- Draws cooling air out through the front end of an alternator and throws it outward.
- Datum: the face that lies on the pulley's hub, z toward the alternator.
- Shaft 16.97 mm; a round-ended key, 5 mm wide, reaches 10.5 mm from the axis and 1 mm past the datum.
- Clamped with 20 kN between the pulley's hub and a spacer 24 mm across, bore 17.1.
- The alternator's end wall is at z 15.5, with air outlets at radii 31 to 47. Two mounting ears stand at z 13.5 from radius 53 outward.
- Turns clockwise seen from the pulley, up to 4,500 rpm, in dusty air.
- One per machine, 20,000 a year.

A single stamping in 1.5 mm DC01 does the whole job: a star-shaped disc with twelve blades folded up from it. A moulded fan would relax under the 20 kN clamp. Steel takes it at 20,000 / 211 mm2 = 95 MPa under the spacer.

Each blade stands on a straight chord 36.5 mm from the axis, so it needs only one straight bend. It runs from radius 42 to 56, beginning over the outer part of the air outlets. In the given direction its outer end trails, so the blade leans back.

The blades are 11.5 mm high. That leaves 4 mm to the end wall and 2 mm to the ears, which are the nearer obstacle.

The bore is 17.1 mm, with a keyway 5.2 mm wide. Only the key's round end enters it, by 1 mm of its 1.5 mm thickness, and sets the fan's angle roughly. The clamp carries the drive. Zinc plating protects the cut edges.

CAD program (build123d, mm):

```python
"""Fan."""

from build123d import *

FRONT_BEARING = (17, 40, 12)
FAN_BLADES, FAN_T, FAN_H, FAN_BEND_R, FAN_PHASE = 12, 1.5, 11.5, 1.5, 13
FAN_CHORD, BLADE_FROM, BLADE_TO, SPOKE_TIP_W, SPOKE_ROOT = 36.5, 24, 43, 2.5, 14
KEY_W = 5
KEYWAY_TOP = 10.8
SLIP = 0.1


def turned(point, angle):
    return tuple(Vector(point).rotate(Axis.Z, angle))[:2]


def outline(corners):
    """A face through (x, y) or (x, y, corner radius)."""
    with BuildSketch() as sketch:
        with BuildLine():
            Polyline([c[:2] for c in corners], close=True)
        make_face()
        for x, y, radius in (c for c in corners if len(c) == 3):
            fillet(sketch.vertices().sort_by_distance((x, y, 0))[0], radius)
    return sketch.sketch


FAN_ANGLES = [FAN_PHASE + k * 360 / FAN_BLADES for k in range(FAN_BLADES)]
FAN_FOLD = FAN_CHORD - FAN_T - FAN_BEND_R
FAN_STAR = [turned(p, a) for a in FAN_ANGLES for p in ((BLADE_TO, FAN_FOLD - SPOKE_TIP_W), (BLADE_TO, FAN_FOLD), (SPOKE_ROOT, FAN_FOLD))]

with BuildPart() as blade:
    with BuildSketch(Plane.YZ.offset(BLADE_FROM)):
        with Locations((FAN_FOLD, FAN_T + FAN_BEND_R)):
            Circle(FAN_T + FAN_BEND_R)
            Circle(FAN_BEND_R, mode=Mode.SUBTRACT)
            Rectangle(FAN_H, FAN_H, align=(Align.MIN, Align.MAX), mode=Mode.INTERSECT)
        with Locations((FAN_CHORD, FAN_H)):
            Rectangle(FAN_T, FAN_H - FAN_T - FAN_BEND_R, align=Align.MAX)
    extrude(amount=BLADE_TO - BLADE_FROM)
with BuildPart() as fan:
    with BuildSketch():
        add(outline(FAN_STAR))
        Circle((FRONT_BEARING[0] + SLIP) / 2, mode=Mode.SUBTRACT)
        Rectangle(KEYWAY_TOP, KEY_W + 2 * SLIP, align=(Align.MIN, Align.CENTER), mode=Mode.SUBTRACT)
    extrude(amount=FAN_T)
    with PolarLocations(0, FAN_BLADES, FAN_PHASE):
        add(blade.part)

result = fan.part
```
